- Holds the gearmotor that turns a vertical lifting screw, in line with the screw. The motor stands upright with its shaft pointing down.
- Datum: the screw's axis and the top of the plate through which it passes.
- Motor face: 38 mm above the plate; 25 mm pilot, four M4 threads on a 35 mm circle, at 45° to the x axis.
- Below it, a 20 mm coupling fills the height from 5 to 30 mm. Its set screws are reached from the rear.
- Four M5 screw heads, 8.5 mm across and 5 mm high, lie at x ±21, y ±17.
- The plate has M4 threads at x ±49, y ±15.
- Room: 63 mm to the left, 32 mm to the front.
- Load: 1.33 N m of reaction torque and a 0.6 kg motor; the screw's thrust goes elsewhere.
- Dry, inside a housing. 500 a year.

With no thrust to carry, this is a spacer that must resist 1.33 N m. Shared by four screws 51 mm from the axis, that is 6.5 N each. Bent sheet is enough, and a milled block would only add cutting time.

I use 3 mm 5052 aluminium, which takes the 4 mm inside bends, laser cut and bent to a hat. The top's upper face stands 38 mm above the plate, and its underside clears the coupling by 5 mm. The walls are 66 mm apart inside, so the M5 heads fit between them. Front and rear stay open, which leaves the coupling's screws within reach.

The strip is 50 mm wide and 114 mm long over its feet, inside the room on both sides. A 25.5 mm hole holds the motor's pilot to within 0.25 mm of its middle, and 4.5 mm holes take the M4 screws in top and feet. The feet can shift by 0.25 mm too, so their screws are tightened last, when the coupling is already fast on both shafts and has drawn the motor into line.

CAD program (CadQuery, mm):

```python
"""Lift bracket."""

import cadquery as cq

HEAD_T = 10
BRACKET_T = 3
BRACKET_R = 4
LIFT_MOTOR_Z, LIFT_MOTOR_PCD, LIFT_BRACKET_W, LIFT_BRACKET_SPAN, LIFT_BRACKET_FOOT = 48, 35, 50, 66, 24
LIFT_BRACKET_HOLES, LIFT_MOTOR_PILOT = (98, 30), 25
CLEARANCE = {3: 3.4, 4: 4.5, 5: 5.5, 6: 6.6, 8: 9}

_SPAN, _TOE, _SEAT = LIFT_BRACKET_SPAN / 2, LIFT_BRACKET_SPAN / 2 + LIFT_BRACKET_FOOT, LIFT_MOTOR_Z - HEAD_T - BRACKET_T
LIFT_BRACKET_LINE = [(-_TOE, 0), (-_SPAN, 0), (-_SPAN, _SEAT), (_SPAN, _SEAT), (_SPAN, 0), (_TOE, 0)]

_OUT, _TOP = _SPAN + BRACKET_T, _SEAT + BRACKET_T
LIFT_BRACKET_FAR = [(_TOE, BRACKET_T), (_OUT, BRACKET_T), (_OUT, _TOP), (-_OUT, _TOP), (-_OUT, BRACKET_T), (-_TOE, BRACKET_T)]

bracket = (
    cq.Workplane("XZ")
    .polyline(LIFT_BRACKET_LINE + LIFT_BRACKET_FAR)
    .close()
    .extrude(LIFT_BRACKET_W / 2, both=True)
)

# Bends: inside and outside corners share a centre
for side in (-1, 1):
    for x, z, radius in (
        (_OUT, BRACKET_T, BRACKET_R),
        (_SPAN, 0, BRACKET_R + BRACKET_T),
        (_SPAN, _SEAT, BRACKET_R),
        (_OUT, _TOP, BRACKET_R + BRACKET_T),
    ):
        bracket = bracket.edges(cq.selectors.NearestToPointSelector((side * x, 0, z))).fillet(radius)

# Motor pilot, motor screws and foot holes
bracket = (
    bracket.copyWorkplane(cq.Workplane("XY"))
    .circle((LIFT_MOTOR_PILOT + 0.5) / 2)
    .cutBlind(LIFT_MOTOR_Z)
    .copyWorkplane(cq.Workplane("XY"))
    .polarArray(LIFT_MOTOR_PCD / 2, 45, 360, 4)
    .circle(CLEARANCE[4] / 2)
    .cutBlind(LIFT_MOTOR_Z)
    .copyWorkplane(cq.Workplane("XY"))
    .rarray(*LIFT_BRACKET_HOLES, 2, 2)
    .circle(CLEARANCE[4] / 2)
    .cutBlind(LIFT_MOTOR_Z)
)

result = bracket
```
